Across the fork of a robot's wrist runs a stop: when the forearm tilts too far, a lug on its tip pushes against it. Depths are measured from the inner face of the fork's thick cheek.

- Thick cheek: allows a blind seat 16 mm deep. A window in it passes 12.2 mm from the stop's centreline.
- Other cheek: inner face at 110 mm, outer at 128, may be bored through. Assembly is from this side. An M6 set screw in this cheek bears on the stop at 119 mm and keeps it in.
- Lugs: centred at 50 mm, the narrower one 30 mm wide.
- Push: 12.2 kN across the stop, without lasting bend.
- Free radius round the centreline between the cheeks: 12 mm.
- It must come out again for service, with only the outer end in reach.

One per robot, 300 robots a year.

Held at the middles of its seats, 127 mm apart, the pin sees 340 N m from the narrow lug. At 20 mm diameter that is 340,000 / 785 = 433 MPa. Mild steel would bend, so I turn it from 42CrMo4 bar bought hardened and tempered, which yields at about 750. It needs no heat treatment afterwards. A 20 mm pin also keeps 2 mm free inside the 12 mm radius.

The blind end steps down to a 14 mm spigot, which leaves 5 mm of cheek to the window. The spigot carries 6.7 kN at 10 mm, or 247 MPa. A cone 5 mm long joins it to the shank. It avoids a notch there and guides the pin into the bore during assembly.

The pin is 143 mm long and ends 1 mm inside the outer face, so nothing stands out. An M6 thread in that end takes a puller. Both diameters are 0.03 mm under size for reamed seats.

The part in CadQuery (millimetres):

```python
"""Slope pin. It stands along z, with the spigot's end at z = 0; the thick cheek's inner face, from which the brief measures, lies at z = 16."""

import math
import cadquery as cq

FIT = 0.03  # off a shaft or spigot that slides into an H7 bore
LEAD_IN = 0.5
PITCH = {3: 0.5, 4: 0.7, 5: 0.8, 6: 1, 8: 1.25, 10: 1.5, 12: 1.75, 14: 2}
DRILL_POINT = 140
SLOPE_PIN_D, SLOPE_SPIGOT_D = 20, 14  # its spigot stands in the thick cheek, under the window

WRIST_D = 148
HORN_T = 24
SLOPE_PIN_DEPTH = 16
SLOPE_PIN_FACE = WRIST_D / 2 + 4
SLOPE_PIN_FOOT = HORN_T - WRIST_D / 2 - SLOPE_PIN_DEPTH

SLOPE_PIN_L = SLOPE_PIN_FACE - SLOPE_PIN_FOOT - 1
SLOPE_SPIGOT_L, SLOPE_CONE_L = SLOPE_PIN_DEPTH + 2, 5  # the cone spares the spigot a notch, and leads the shank into the other cheek's bore
THREAD_D, THREAD_DEPTH = 6, 8  # puller's thread

spigot_r = (SLOPE_SPIGOT_D - FIT) / 2
shank_r = (SLOPE_PIN_D - FIT) / 2
pin = (
    cq.Workplane("XZ")
    .polyline([
        (0, 0),
        (spigot_r - LEAD_IN, 0),
        (spigot_r, LEAD_IN),
        (spigot_r, SLOPE_SPIGOT_L),
        (shank_r, SLOPE_SPIGOT_L + SLOPE_CONE_L),
        (shank_r, SLOPE_PIN_L - LEAD_IN),
        (shank_r - LEAD_IN, SLOPE_PIN_L),
        (0, SLOPE_PIN_L),
    ])
    .close()
    .revolve(360, (0, 0), (0, 1))
)

core = (THREAD_D - PITCH[THREAD_D]) / 2
deep = THREAD_DEPTH + 3.5 * PITCH[THREAD_D]  # how deep the drill's full diameter goes
tip = core / math.tan(math.radians(DRILL_POINT / 2))
thread = (
    cq.Workplane("XZ", origin=(0, 0, SLOPE_PIN_L))
    .polyline([
        (0, 1),
        (THREAD_D / 2, 1),
        (THREAD_D / 2, -THREAD_DEPTH),
        (core, -THREAD_DEPTH),
        (core, -deep),
        (0, -deep - tip),
    ])
    .close()
    .revolve(360, (0, 0), (0, 1))
)

result = pin.cut(thread)
```
